This piece houses the motor that pans a flying camera, and is its roof against rain. Zero is the top of the plate it stands on, 154 mm across, with a centring rim 129.8 mm in diameter and 3 mm high and six M3 threads on a 146 mm circle. The stator, 130 mm outside and 28 long, is bonded in and sits from 5 to 33 mm up. A standing shaft passes up through the middle: a 64 mm collar ends at 33 mm, and above it the shaft is 56 mm. A rubber V-ring on the shaft needs 7 mm of height and a smooth face out to 66 mm diameter to run on. A fixed ring begins at 65 mm. The housing turns round the shaft; the motor peaks at 14 N m. 12 a year.

Stator, centring and seal all share one axis, so this is a turned piece. The 130 mm stator bore and the flange's face are cut in one chucking. Aluminium 6061 also carries the winding's heat out.

The bore fits over the plate's rim, and the stator goes in from below against a shoulder at 33 mm. The wall round it is 4 mm. A step at the foot, 1.15 mm deep, squeezes a 1.5 mm O-ring by about a quarter.

The 154 mm flange takes six M3 screws. At 14 N m each carries 14/0.073/6 = 32 N.

The roof falls outward, so water runs off. In the middle a raised face at 43 mm, 69 mm across, keeps the V-ring's lip above standing water and leaves 22 mm under the fixed ring for the 7 mm seal. The hole is 57 mm, 0.5 mm clear of the shaft all round.

CAD program (build123d, mm):

```python
"""Pan cup. z = 0 is the underside of the 5 mm plate it stands on, so heights here are 5 more than those measured from the plate's top."""

from collections import namedtuple
from functools import cache
from math import cos, radians, sin
from build123d import *

Drive = namedtuple("Drive", "stator air rotor bore race inner hollow stub stub_pcd top plate_pcd shoulder nut_z sensor_z lead_x")
PAN = Drive(stator=130, air=84, rotor=60, bore=50, race=72, inner=58, hollow=32, stub=56, stub_pcd=43, top=72, plate_pcd=88, shoulder=-4, nut_z=-66, sensor_z=-74, lead_x=52)
PLATE_T = 5
STATOR_Z = 10
STATOR_L = 28
CUP_WALL = 4
CUP_FLANGE = 8
FLANGE_TOP = 11
UP = (0, 0, 1)
CLEARANCE = {3: 3.4, 4: 4.5, 5: 5.5, 6: 6.6, 8: 9, 10: 11, 12: 13.5}
Holes = namedtuple("Holes", "kind d out points depth blind head sunk pitch", defaults=(False, 0, 0, 0))


def drilled(d, out, points, depth, blind=False):
    return Holes("drill", d, out, tuple(points), depth, blind)


def clear(m, out, points, depth):
    return drilled(CLEARANCE[m], out, points, depth)


def pilot_hole(h):
    """Diameter and full depth of the drill that opens a hole."""
    if h.kind == "tap":
        return round(h.d - h.pitch, 2), h.depth + 3 * h.pitch * h.blind
    return (h.d - 0.2, h.depth + h.blind) if h.kind == "ream" else (h.d, h.depth)


def on(z, points):
    return [(p[0], p[1], z) for p in points]


def polar(r, angle):
    return r * cos(radians(angle)), r * sin(radians(angle))


def bolt_circle(pcd, count, start=0):
    return [polar(pcd / 2, start + 360 * k / count) for k in range(count)]


def outline(*points):
    """A polygon; a third number rounds that corner."""
    with BuildSketch() as shape:
        turning = sum(a[0] * b[1] - b[0] * a[1] for a, b in zip(points, points[1:] + points[:1]))
        Polygon(*[p[:2] for p in (points if turning > 0 else points[::-1])], align=None)
        for x, y, r in [p for p in points if len(p) == 3]:
            fillet(shape.vertices().sort_by_distance((x, y, 0))[0], r)
    return shape.sketch


def profile(*points):
    """Half the section of a round piece, from (diameter, z); a third number chamfers that corner."""
    at, rim = [Vector(p[0] / 2, p[1]) for p in points], []
    for k, p in enumerate(points):
        rim += [at[k] + (q - at[k]).normalized() * p[2] for q in (at[k - 1], at[(k + 1) % len(at)])] if len(p) == 3 else [at[k]]
    return Plane.XZ * outline(*[(v.X, v.Y) for v in rim])


@cache
def hole_shape(h):
    d, deep = pilot_hole(h)
    mouth = {"sink": [(h.head, 0), (d, (d - h.head) / 2)], "bore": [(h.head, 0), (h.head, -h.sunk), (d, -h.sunk)]}.get(h.kind, [(h.d, 0)])
    foot = [(d, -h.depth), (d, -deep)] if deep > h.depth else []
    with BuildPart() as hole:
        revolve(profile((0, 0), *mouth, (h.d, -h.depth), *foot, (0, -deep - 0.3 * d * h.blind)), Axis.Z)
    return hole.part


def drill(table):
    for h in table.values():
        add([Plane(p, z_dir=h.out) * hole_shape(h._replace(out=UP, points=())) for p in h.points], mode=Mode.SUBTRACT)


def cup_d(drive):
    return drive.stator + 2 * CUP_WALL


def cup_points(drive):
    return bolt_circle(cup_d(drive) + CUP_FLANGE, 6, 30)


CORD_SEAT = 1.15
CUP_ROOF = STATOR_Z + STATOR_L + 2


def motor_cup(drive, crown, holes):
    """Holds the stator; the lip of a V-ring on the shaft runs on its crown."""
    d, flange, seat = cup_d(drive), cup_d(drive) + 2 * CUP_FLANGE, STATOR_Z + STATOR_L
    with BuildPart() as cup:
        revolve(profile((drive.stator + 4, PLATE_T), (flange, PLATE_T, 0.4), (flange, FLANGE_TOP, 0.5), (d, FLANGE_TOP), *crown, (drive.stub + 1, CUP_ROOF), (drive.stator - 6, CUP_ROOF),
                        (drive.stator - 6, seat), (drive.stator, seat), (drive.stator, PLATE_T + CORD_SEAT, 0.3), (drive.stator + 4, PLATE_T + CORD_SEAT)), Axis.Z)
        drill(holes)
    return cup.part


PAN_FACE = CUP_ROOF + 8
PAN_CUP_HOLES = {"flange": clear(3, UP, on(FLANGE_TOP, cup_points(PAN)), FLANGE_TOP - PLATE_T)}


@cache
def make_pan_cup():
    return motor_cup(PAN, [(cup_d(PAN), CUP_ROOF - 3), (cup_d(PAN) - 8, CUP_ROOF + 2), (PAN.stub + 16, CUP_ROOF + 4), (PAN.stub + 13, PAN_FACE), (PAN.stub + 1, PAN_FACE)], PAN_CUP_HOLES)


result = make_pan_cup()
```
